Spray must be kept out of the seam between the two halves of a drone's body at its nose and tail, where the rims stand 1.35 mm apart and are about 2.7 mm wide. From the body's centre, the rim runs straight across at 179 mm between corners 51.5 mm to either side, then turns 45° at each corner until it meets a 40 mm round arm tube, whose axis lies in the seam and points out at 45°. The seal must close against both tubes, add little load to the body's screws and stay in place while the upper half is lowered; 2,000 are needed a year.

A low closing force and a gap of 1.35 mm point to soft closed-cell foam. At 2 mm thick it is squeezed by 0.65 mm, about a third, which takes up moulding errors without prying the halves apart.

The strip is die-cut flat to the rim's own path, one straight and two 45° legs, so nobody has to bend or join it at the corners. It is 4.5 mm wide: it covers the 2.7 mm rim and overhangs it on the inside, which leaves room for error in sticking it down. A self-adhesive face holds it on the lower rim during assembly.

Each end is cut 19.6 mm from the arm's axis. The tube's radius is 20 mm, so the foam is pressed 0.4 mm into the tube and closes that corner as well.

CAD program (build123d, mm):

```python
"""End gasket."""

from math import sqrt
from build123d import *

ARM_D = 40
BODY_SPLIT = (137, 179, 163)
SEAM_W = 4.5
SEAM_T = 2


def outline(points, plane=Plane.XY, radius=0):
    with BuildSketch(plane) as sketch:
        Polygon(*points, align=None)
        if radius:
            fillet(sketch.vertices(), radius)
    return sketch.sketch


def octagon_points(size, inset=0):
    w, l, d = (v - inset for v in size)
    s = d * sqrt(2)
    return [(w, s - w), (s - l, l), (l - s, l), (-w, s - w), (-w, w - s), (l - s, -l), (s - l, -l), (w, w - s)]


def seam_points(k):
    """A strip along the body's rim from arm to arm: k = 0 at the side, 1 at the tail."""
    def line(inset):
        corners, r, half = octagon_points(BODY_SPLIT, inset), BODY_SPLIT[2] - inset, ARM_D / 2 - 0.4
        ends = [Vector(r, s * half).rotate(Axis.Z, 90 * k - 45 * s) for s in (1, -1)]
        return [(ends[0].X, ends[0].Y), corners[2 * k - 1], corners[2 * k], (ends[1].X, ends[1].Y)]
    return line(0) + line(SEAM_W)[::-1]


k = 1

with BuildPart() as part:
    extrude(outline(seam_points(k)), SEAM_T)

result = part.part
```
